This gear turns freely on a shaft that itself moves: the 1.20 mm ground stem of a servo's output gear. It rests on a bronze neck, 1.7 mm across; heights are from there. The output gear's hub face lies above, at 2.0 to 2.15, and the stem joins it with a 0.15 mm fillet. Any push on the output passes down through our gear.

Both mates share one axis, 4.2 mm away. A 15-tooth pinion, shifted out by 0.35 modules, drives it between -0.2 and 0.85. It drives a 41-tooth wheel, shifted in by 0.35, that lies between 0.85 and 1.8. Both have module 0.15 and a 20° pressure angle.

Stall puts 16 mN m through it, and it reaches 980 rpm in grease. We can't hob under module 0.3 or grind a bore under 3 mm. One per servo, 30,000 servos a year.

With both mates 4.2 mm away, the teeth follow: 41 on the wheel and 15 on the pinion. Wheel and pinion are one piece of 16MnCr5, moulded from powder because the teeth are too fine for our hob, then reamed and hardened to 58 HRC.

The 1.21 mm bore is large for such a pinion, but its 1.98 mm root still leaves 0.38 mm of steel. At stall the pinion's teeth carry 16 / 1.125 = 14 N. Over 0.95 mm of face, with a form factor of 0.3, that bends them with about 330 MPa.

The gear is 2.0 mm high, so it fills the place between neck and hub and passes the push on. Its upper countersink opens to 1.51 mm. It swallows the stem's fillet, which reaches 1.5 mm, and the gear meets the flat hub face.

The wheel is 0.65 mm thick and cored out from below to a 0.4 mm web, between a 2.2 mm hub and the rim.

The part in CadQuery (millimetres):

```python
"""Gear 3."""

from math import acos, asin, cos, hypot, pi, radians, sin, sqrt, tan
import cadquery as cq

DRAFT = 0.5
MODULE, OUTPUT_MODULE, PRESSURE_ANGLE = 0.15, 0.2, 20
SHIFT, BACKLASH = 0.35, 0.01  # pinions are shifted out and wheels in; each is thinned by BACKLASH
ROOT_FILLET = 0.38  # times the module
WHEEL_TEETH = {1: 34, 2: 42, 3: 41, 4: 41}
PINION_TEETH = {1: 12, 2: 15, 3: 15, 4: 12}
PINION_MODULE = {1: MODULE, 2: MODULE, 3: MODULE, 4: OUTPUT_MODULE}
WHEEL_FACE = {1: 0.5, 2: 0.5, 3: 0.65, 4: 0.95}
PINION_FACE = {1: 0.85, 2: 1.05, 3: 1.35, 4: 1.95}
WEB = {3: 0.4, 4: 0.45, "output": 0.6}  # the thick wheels are cored out from below, between hub and rim
WHEEL_HUB_D, WHEEL_RIM, RECESS_R = 2.2, 0.55, 0.1
RUN = 0.01
LEAD_IN = 0.1
GEAR_LEAD_IN = 0.15
PIN_A_D = 0.8
PIN_B_D = 1
STEM_D = 1.2
GEAR_BORE = {1: PIN_A_D + RUN, 2: PIN_B_D + RUN, 3: STEM_D + RUN, 4: PIN_B_D + RUN}


def tip_d(module, teeth, shift):
    return module * (teeth + 2 + 2 * shift)


def gear_outline(module, teeth, shift, z=0.0):
    """Involute teeth, the first on +x. Under the base circle the flank runs radially into the root's fillet."""
    alpha = radians(PRESSURE_ANGLE)
    base_r = module * teeth / 2 * cos(alpha)
    tip_r = tip_d(module, teeth, shift) / 2
    root_r = module * (teeth - 2.5 + 2 * shift) / 2
    foot_r = max(base_r, root_r)
    start, end = (sqrt(r**2 - base_r**2) for r in (foot_r, tip_r))
    flank = [hypot(base_r, start + (end - start) * i / 4) for i in range(5)]
    fillet_r = min(ROOT_FILLET * module, (base_r**2 - root_r**2) / (2 * root_r))
    blend_r, blend_angle = sqrt(root_r * (root_r + 2 * fillet_r)), asin(fillet_r / (root_r + fillet_r))

    def point(r, tooth, side, further=0.0):
        roll = acos(min(base_r / r, 1))
        half = (pi / 2 + 2 * shift * tan(alpha) - BACKLASH / module) / teeth + tan(alpha) - alpha - tan(roll) + roll
        angle = 2 * pi * tooth / teeth + side * (half + further)
        return r * cos(angle), r * sin(angle)

    outline = cq.Workplane("XY", origin=(0, 0, z)).moveTo(*point(root_r, 0, -1, blend_angle))
    for tooth in range(teeth):
        # up the first flank
        outline = outline.radiusArc(point(blend_r, tooth, -1), fillet_r)
        if foot_r - blend_r > 1e-6:
            outline = outline.lineTo(*point(foot_r, tooth, -1))
        outline = (
            outline.threePointArc(point(flank[1], tooth, -1), point(flank[2], tooth, -1))
            .threePointArc(point(flank[3], tooth, -1), point(flank[4], tooth, -1))
            # over the tip and down the second flank
            .threePointArc(point(tip_r, tooth, 0), point(tip_r, tooth, 1))
            .threePointArc(point(flank[3], tooth, 1), point(flank[2], tooth, 1))
            .threePointArc(point(flank[1], tooth, 1), point(flank[0], tooth, 1))
        )
        if foot_r - blend_r > 1e-6:
            outline = outline.lineTo(*point(blend_r, tooth, 1))
        # along the root to the next tooth
        outline = outline.radiusArc(point(root_r, tooth, 1, blend_angle), fillet_r).threePointArc(
            point(root_r, tooth + 0.5, 0), point(root_r, tooth + 1, -1, blend_angle)
        )
    return outline.close()


def tooth_lead_in(tip, z, way, size=LEAD_IN):
    """The ring that chamfers teeth which end at height z and run up (1) or down (-1) from it."""
    return (
        cq.Workplane("XZ")
        .polyline([(tip / 2 - size, z), (tip / 2 + size, z), (tip / 2 + size, z + 2 * size * way)])
        .close()
        .revolve(360, (0, 0, 0), (0, 1, 0))
    )


def recess(module, teeth, depth):
    """The drafted ring that cores out a wheel whose underside lies on z = 0."""
    inner, outer, draft = WHEEL_HUB_D / 2, module * (teeth - 2.5 - 2 * SHIFT) / 2 - WHEEL_RIM, depth * tan(radians(DRAFT))
    section = (
        cq.Sketch()
        .polygon([(inner, 0), (outer, 0), (outer - draft, depth), (inner + draft, depth), (inner, 0)])
        .vertices(">Y")
        .fillet(RECESS_R)
        .reset()
    )
    return cq.Workplane("XZ").placeSketch(section).revolve(360, (0, 0, 0), (0, 1, 0))


k = 3

height = WHEEL_FACE[k] + PINION_FACE[k]
wheel = (
    gear_outline(MODULE, WHEEL_TEETH[k], -SHIFT)
    .extrude(WHEEL_FACE[k])
    .cut(tooth_lead_in(tip_d(MODULE, WHEEL_TEETH[k], -SHIFT), 0, 1))
    .cut(recess(MODULE, WHEEL_TEETH[k], WHEEL_FACE[k] - WEB[k]))
)
pinion = (
    gear_outline(PINION_MODULE[k], PINION_TEETH[k], SHIFT, WHEEL_FACE[k])
    .extrude(PINION_FACE[k])
    .cut(tooth_lead_in(tip_d(PINION_MODULE[k], PINION_TEETH[k], SHIFT), height, -1))
)

result = (
    wheel.union(pinion)
    .faces(">Z")
    .workplane(origin=(0, 0, height))
    .cskHole(GEAR_BORE[k], GEAR_BORE[k] + 2 * GEAR_LEAD_IN, 90)
)
```
